Four motors, a reducer and the forearm of a 220 kg robot meet in this housing. Datum: elbow axis at the robot's middle plane; x rearward, y across, z up. The forearm runs toward −x at z 210.
- Elbow reducer: flange at y −112, Ø264 spigot 20 long, sixteen tapped M12 on Ø292.
- Its motor: face y −15, pilot Ø114.3, four M12 on Ø200.
- Forearm tube: face x −302, sixteen M10 on Ø276; a Ø236 plate enters 20.
- Wrist motors: faces x −130, pilots Ø110, four M8 on Ø145, at y/z 0/210, 150/210 and 70.4/342.4.
- The outer two have Ø80 pinions, which drive Ø228 wheels, x −158 to −204, in grease; wheel bearing Ø80 × 13 from x −141.
- Lands on the arm's Ø30 buffers, 8 high (feet at 228° and 276° from +x toward z with the arm upright, radius 190, y −131) just past 80° down and 180° up.
- Conduit: M8 pairs at (−225, −141, 292), (−200, 152, 116). Air plate: M6 pair at (−296, 168, 178).
- Zero pin: Ø6, through the side plate into the arm's hole at 246° and radius 183, with the arm upright and the forearm level.
- Moments: 6.4 kN m lifting, 12.25 at the drive's peak, 7.5 sideways.

The reducer sits on one side and the forearm above it, so the housing is really a ring and a barrel with a strong tie between them. I cast it in ductile iron with cores for the gear room and the motor's cup, and mill it from four sides.

A 24 mm side plate takes the lifting moment from the reducer's flange up to the barrel. A 14 mm front wall runs tangent to the ring and widens toward the barrel. Those two form an open angle, which the 7.5 kN m sideways would twist, so a bridge with a 30 mm rib ties the barrel to the motor's cup behind them. Cored 24 mm ways let the reducer's screws pass through it.

The barrel's bore is Ø234, 3 mm clear of the wheels all round, with 13 mm of wall. Two lobes open from it for the outer pinions. The stop block is cast onto the side plate, where it meets the buffers.

The model, in CadQuery:

```python
"""Elbow housing."""

import math
import cadquery as cq

FOREARM_OFFSET = 210
STOCK = 3  # machining allowance on castings
PRESS = 0.02
X, Y, Z = cq.Vector(1, 0, 0), cq.Vector(0, 1, 0), cq.Vector(0, 0, 1)


def register(diameter):
    """The bore of a casting into which a spigot of that size slides."""
    return diameter + round(0.06 + diameter / 3500, 2)


def on(point, axis, across=None):
    """A place whose z lies along axis, and whose x lies along across."""
    across = across or (Y if abs(axis.x) > 0.9 else X)
    return cq.Location(cq.Plane(cq.Vector(*point), across, axis))


def pos(x=0, y=0, z=0):
    return cq.Location(cq.Vector(x, y, z))


def up(z):
    return pos(0, 0, z)


def turn(angle, axis=Z):
    return cq.Location(cq.Vector(0, 0, 0), axis, angle)


def polar(radius, angle):
    return radius * math.cos(math.radians(angle)), radius * math.sin(math.radians(angle))


def circle_of(at, diameter, count, start=0):
    return [at * turn(start + k * 360 / count) * pos(diameter / 2) for k in range(count)]


def pattern(at, *spots):
    return [at * pos(x, y) for x, y in spots]


FLIP = turn(180, X)


def outline(points):
    """A sketch through (x, y) corners, or (x, y, radius) where they are rounded."""
    sketch = cq.Sketch().polygon([cq.Vector(*p[:2]) for p in [*points, points[0]]])
    for x, y, radius in (p for p in points if len(p) == 3):
        sketch = sketch.reset().vertices(cq.selectors.NearestToPointSelector((x, y, 0))).fillet(radius)
    return sketch.reset()


def belt(wheels):
    """A sketch inside a line that runs anticlockwise round (x, y, radius) circles."""
    normals = []
    for (ax, ay, ra), (bx, by, rb) in zip(wheels, [*wheels[1:], wheels[0]]):
        lean = (ra - rb) / math.hypot(bx - ax, by - ay)
        normals.append(math.degrees(math.atan2(by - ay, bx - ax) - math.acos(lean)))

    def rim(k, angle):
        x, y, r = wheels[k % len(wheels)]
        dx, dy = polar(r, angle)
        return cq.Vector(x + dx, y + dy)

    sketch = cq.Sketch()
    for k, end in enumerate(normals):
        start = normals[k - 1]
        middle = start + (end - start) % 360 / 2
        sketch = sketch.arc(rim(k, start), rim(k, middle), rim(k, end)).segment(rim(k, end), rim(k + 1, end))
    return sketch.assemble()


def oval(start, end, radius):
    return belt([(*start, radius), (*end, radius)])


def box(x0, x1, y0, y1, radius):
    return outline([(x, y, radius) for x, y in ((x0, y0), (x1, y0), (x1, y1), (x0, y1))])


def plate_x(sketch, start, end):
    return cq.Workplane("YZ", origin=(start, 0, 0)).placeSketch(sketch).extrude(end - start)


def plate_y(sketch, start, end):
    """A plate whose sketch's coordinates are x and z."""
    return cq.Workplane("XZ", origin=(0, start, 0)).placeSketch(sketch).extrude(start - end)


def plate(sketch, height, at):
    """A plate along the z of a place."""
    solid = cq.Workplane("XY").placeSketch(sketch).extrude(height).val()
    return cq.Workplane("XY").newObject([solid.moved(at)])


def spin(points, *places):
    """Revolves the (r, z) outline about z at each place."""
    solid = cq.Workplane("XZ").placeSketch(outline(points)).revolve(360, (0, 0, 0), (0, 1, 0)).val()
    return cq.Workplane("XY").newObject([solid.moved(at) for at in places])


def bore(at, face, d, depth):
    """Cuts a machined face of a casting, with a chamfered bore under it."""
    return spin([(0, STOCK + 1), (face / 2, STOCK + 1), (face / 2, 0), (d / 2 + 1, 0), (d / 2, -1), (d / 2, -depth), (0, -depth)], at)


PITCH = {6: 1, 8: 1.25, 10: 1.5, 12: 1.75}
POINT = 0.3


def drill(places, *lands, countersink=0):
    """Like holes of (diameter, depth) lands; z points out of the work at each place."""
    points, top = [(0, 0.5)], 0.5
    if countersink:
        points += [(countersink / 2, top), (countersink / 2, 0)]
        top = (lands[0][0] - countersink) / 2
    for d, depth in lands:
        points += [(d / 2, top), (d / 2, -depth)]
        top = -depth
    return spin([*points, (0, top - POINT * lands[-1][0])], *places)


def tapped(places, size, thread, pitch=0, depth=0, countersink=0):
    pitch = pitch or PITCH[size]
    return drill(places, (size, thread), (round(size - pitch + 0.01, 1), depth or thread + 3 * pitch), countersink=countersink)


J3_SPIGOT = 264
J3_CASE_BOLTS = (292, 16)  # circle, count
LARGE_PILOT, LARGE_CIRCLE = 114.3, 200
SMALL_PILOT, SMALL_CIRCLE = 110, 145
PILOT_SEAT = 7
WHEEL_BEARING = 80


def motor_bolts(circle, at):
    return circle_of(at, circle, 4, 45)


J3_MARK = (246, 183)
ELBOW_FRONT, ELBOW_FLANGE, BARREL_RADIUS, MOTOR_FACE = -302, 151, 130, -130
ELBOW_SIDE, SIDE_PLATE, RING_RADIUS, RING_BACK, J3_FLANGE = -112, 24, 168, -68, -15
WHEEL_MODULE, WHEEL_TEETH, PINION_TEETH = 2, 112, 38
WRIST_MOTOR_ANGLES = {"J4": 62, "J5": 0}  # round the forearm's axis
WEB_ANGLE, WEB_WALL = 215, 14  # the front wall lies tangent to the ring
SIDE_OUTLINE = [(0, 0, RING_RADIUS - 2), (-15, 195, 84), (-112, 258, 70), (-170, 281, 40), (-268, 128, 20)]
BRIDGE, BRIDGE_FACE, SCREW_WAY = [(-105, 15), (-155, 30), (-170, 100), (-135, 124), (-76, 124), (-50, 105)], J3_FLANGE - STOCK, 24
RIB_ANGLE, RIB_WIDTH = WEB_ANGLE - 3 * 360 / J3_CASE_BOLTS[1], 30
BRIDGE_RIB = [(110, RING_BACK), (178, RING_BACK), (178, 10), (160, 10), (136, BRIDGE_FACE, 30), (110, BRIDGE_FACE)]  # radius, y
PLATE_D, PLATE_DEPTH = 236, 20  # the bearing plate lies that deep in the housing
EXTENSION_BOLTS = (276, 16, 10)
ELBOW_PADS = [(-135, (-147, 210), (-112, 210), ELBOW_SIDE + 2), (-108, (-228, 328), (-188, 328), -10)]  # for the user's brackets: face, two holes, root
ELBOW_BRACKET = on((-225, -141, 292), -Y, -X)
END_BRACKET = on((-200, 152, 116), Y - Z, X)  # holds the conduit's end
SERVICE_BRACKET = on((ELBOW_FRONT + 6, 168, 178), -X, Y)


def forearm(x):
    """A place on the forearm's axis, in the elbow's coordinates."""
    return on((x, 0, FOREARM_OFFSET), -X, Z)


WRIST_MOTORS = {
    name: pos(0, *polar(WHEEL_MODULE * (WHEEL_TEETH + PINION_TEETH) / 2, angle)) * forearm(MOTOR_FACE)
    for name, angle in WRIST_MOTOR_ANGLES.items()
}
WRIST_MOTORS["J6"] = forearm(MOTOR_FACE)
WRIST_MOTORS = {name: at * turn(turned) for (name, at), turned in zip(WRIST_MOTORS.items(), (90, 180, 180))}  # sockets outward or down
J3_MOTOR = on((0, J3_FLANGE, 0), -Y, -X)
WHEEL_BEARING_FLOOR, MOTOR_PAD = -141, 59
J3_CASE = on((0, RING_BACK, 0), -Y) * turn(WEB_ANGLE)
J3_CASE_SCREWS = [at * FLIP for at in circle_of(J3_CASE, *J3_CASE_BOLTS, 180 / J3_CASE_BOLTS[1])]
ELBOW_MARK = on((0, ELBOW_SIDE + 1, 0), -Y) * pos(*polar(*J3_MARK[::-1]))

axis = forearm(0)
web = on((0, 0, 0), -Y) * turn(WEB_ANGLE) * on((RING_RADIUS, 0, 0), X, -Y)
front, rear = -ELBOW_FRONT + STOCK, -MOTOR_FACE + 1

# side plate with its slot, and the stop block with its two pockets
housing = (
    plate_y(belt(SIDE_OUTLINE), ELBOW_SIDE, ELBOW_SIDE + SIDE_PLATE)
    .cut(plate_y(oval((-105, 279), (-34, 247), 19), ELBOW_SIDE - 1, 0))
    .union(plate_y(outline([(-140, 94), (-168, 122, 5), (-134, 182, 5), (-92, 208, 5), (-34, 204, 5), (-28, 168), (-92, 144)]), -138, ELBOW_SIDE + 2))
)
for pocket in ([(-150, 124), (-131, 113), (-108, 152), (-128, 166)], [(-96, 160), (-84, 156), (-50, 172), (-92, 192)]):
    housing = housing.cut(plate_y(outline([(*p, 3) for p in pocket]), -140, ELBOW_SIDE + 2))
for face, *spots, root in ELBOW_PADS:
    housing = housing.union(plate_y(oval(*spots, 11), face, root))
housing = housing.union(plate(box(-22, 8, -11, 11, 4), -SIDE_PLATE, ELBOW_MARK * turn(J3_MARK[0])))
# a drafted cast boss
housing = housing.union(spin([(0, 0), (13, 0, 2), (13 + 0.15 * 17, -17), (0, -17)], on((14, ELBOW_SIDE - 5, 238), -Y)))

# the ring on J3 with the cup for its motor
housing = housing.union(
    spin(
        [
            (0, ELBOW_SIDE - STOCK), (164, ELBOW_SIDE - STOCK), (164, ELBOW_SIDE), (RING_RADIUS, ELBOW_SIDE + 1),
            (RING_RADIUS, RING_BACK, 4), (122, RING_BACK, 6), (120, J3_FLANGE + STOCK, 2), (0, J3_FLANGE + STOCK),
        ],
        on((0, 0, 0), Y),
    )
)

# the front wall, which widens from the ring to the barrel
wall = outline([(-20, -ELBOW_SIDE - 1), (262, -ELBOW_SIDE - 1), (262, -70), (190, -86, 40), (60, 0, 150), (-20, -RING_BACK + 2)])
housing = housing.union(plate(wall, WEB_WALL, web * up(-0.5) * FLIP))
housing = housing.cut(plate(oval((-8, 0), (8, 0), 16), -31, web * pos(150, -25, 1)))

# the bridge, with cored ways for the screws under it, and its rib
bridge = plate_y(outline(BRIDGE), ELBOW_SIDE + SIDE_PLATE, BRIDGE_FACE).cut(
    spin([(0, 0), (SCREW_WAY / 2, 0), (SCREW_WAY / 2, -RING_BACK), (0, -RING_BACK)], *J3_CASE_SCREWS)
)
housing = housing.union(bridge)
housing = housing.union(plate(outline(BRIDGE_RIB), RIB_WIDTH, on((0, 0, 0), -Y) * turn(RIB_ANGLE) * turn(-90, X) * up(-RIB_WIDTH / 2)))

# the barrel, its flange and lugs, and the lobes for two pinions
housing = (
    housing.union(
        spin(
            [(0, front), (ELBOW_FLANGE, front), (ELBOW_FLANGE, front - 25, 2), (BARREL_RADIUS + 1, front - 25, 2), (BARREL_RADIUS, rear, 6), (0, rear)],
            axis,
        )
    )
    .union(plate(box(120, 184, -15, 15, 4), 66, axis * up(232) * turn(-29)))
    .union(plate(box(-29, 29, -14, 14, 8), -80, ELBOW_BRACKET))
    .union(plate(oval((-15, 0), (15, 0), 10), -60, END_BRACKET))
    .union(plate_x(box(120, 182, 148, 208, 8), ELBOW_FRONT + 6, -275))
)
for name in WRIST_MOTOR_ANGLES:
    housing = housing.union(spin([(0, 10), (58, 10), (56, 94, 12), (0, 94)], WRIST_MOTORS[name]))
for at in WRIST_MOTORS.values():
    housing = housing.union(plate(box(-MOTOR_PAD, MOTOR_PAD, -MOTOR_PAD, MOTOR_PAD, 6), STOCK + 2, at * up(-STOCK)))
    housing = housing.union(plate(box(-66, 66, -66, 66, 16), 20.5, at * up(1.5)))

# rooms
housing = housing.cut(
    spin([(0, front + 1), (115, front + 1), (115, 283), (117, 280), (117, 153, 3), (44, 153), (43, 157), (35, 157), (35, 120), (0, 120)], axis)
)
for name in WRIST_MOTOR_ANGLES:
    housing = housing.cut(spin([(0, -10), (45, -10), (45, 82, 4), (0, 82)], WRIST_MOTORS[name]))
housing = housing.cut(
    spin(
        [(0, -120), (124, -120), (124, -85, 3), (102, -85, 3), (100, -46, 4), (80, -46), (78, -36), (45, -36), (45, 0), (0, 0)],
        on((0, 0, 0), Y),
    )
)

ELBOW_SEATS = {
    "J3 reducer": bore(on((0, ELBOW_SIDE, 0), -Y), 332, register(J3_SPIGOT), 22),
    "J3 motor": bore(J3_MOTOR * FLIP, 250, LARGE_PILOT, PILOT_SEAT),
    "extension": bore(forearm(ELBOW_FRONT), 310, PLATE_D, PLATE_DEPTH),
    "wheel bearing": bore(forearm(WHEEL_BEARING_FLOOR - 13), 92, WHEEL_BEARING + PRESS, 13),  # the bearing comes on its wheel, and slides in
    **{f"{name} motor": bore(at * FLIP, 170, SMALL_PILOT, PILOT_SEAT) for name, at in WRIST_MOTORS.items()},
}
for seat in ELBOW_SEATS.values():
    housing = housing.cut(seat)

WRIST_MOTOR_HOLES = tapped([p for at in WRIST_MOTORS.values() for p in motor_bolts(SMALL_CIRCLE, at * FLIP)], 8, 16, depth=24)
SIDE_PLATE_HOLES = drill(pattern(on((0, ELBOW_SIDE, 0), -Y), (-180, 40), (70, 165), (-80, 172)), (9, SIDE_PLATE + 1))  # tooling holes
J3_CASE_HOLES = drill(J3_CASE_SCREWS, (20, 13), (13.5, 48))
ELBOW_FLANGE_HOLES = tapped(circle_of(forearm(ELBOW_FRONT), *EXTENSION_BOLTS[:2], 180 / EXTENSION_BOLTS[1]), EXTENSION_BOLTS[2], 20, depth=26)
ELBOW_PLUGS = tapped(
    [forearm(-245) * turn(a) * on((BARREL_RADIUS + 1, 0, 0), X) for a in (0, 135)]
    + [on((0, -45, 0), Y) * turn(a) * on((121, 0, 0), X) for a in (20, 95)],
    10, 13, pitch=1, depth=26, countersink=12,
)
ELBOW_BRACKET_HOLES = tapped([p for at in (ELBOW_BRACKET, END_BRACKET) for p in pattern(at, (-15, 0), (15, 0))], 8, 14)
SERVICE_HOLES = tapped(pattern(SERVICE_BRACKET, (0, -18), (0, 18)), 6, 10)
ELBOW_HOLES = (
    WRIST_MOTOR_HOLES, SIDE_PLATE_HOLES, J3_CASE_HOLES, ELBOW_FLANGE_HOLES, ELBOW_PLUGS, ELBOW_BRACKET_HOLES, SERVICE_HOLES,
    tapped(motor_bolts(LARGE_CIRCLE, J3_MOTOR * FLIP), 12, 21),
    tapped([at for y, *spots, _ in ELBOW_PADS for at in pattern(on((0, y, 0), -Y), *spots)], 6, 9, depth=12),
    tapped([on((14, ELBOW_SIDE - 5, 238), -Y)], 8, 12),
    drill([ELBOW_MARK], (6, SIDE_PLATE + 2)),  # at the joint's zero a gauge pin drops into it
)
for holes in ELBOW_HOLES:
    housing = housing.cut(holes)

result = housing
```
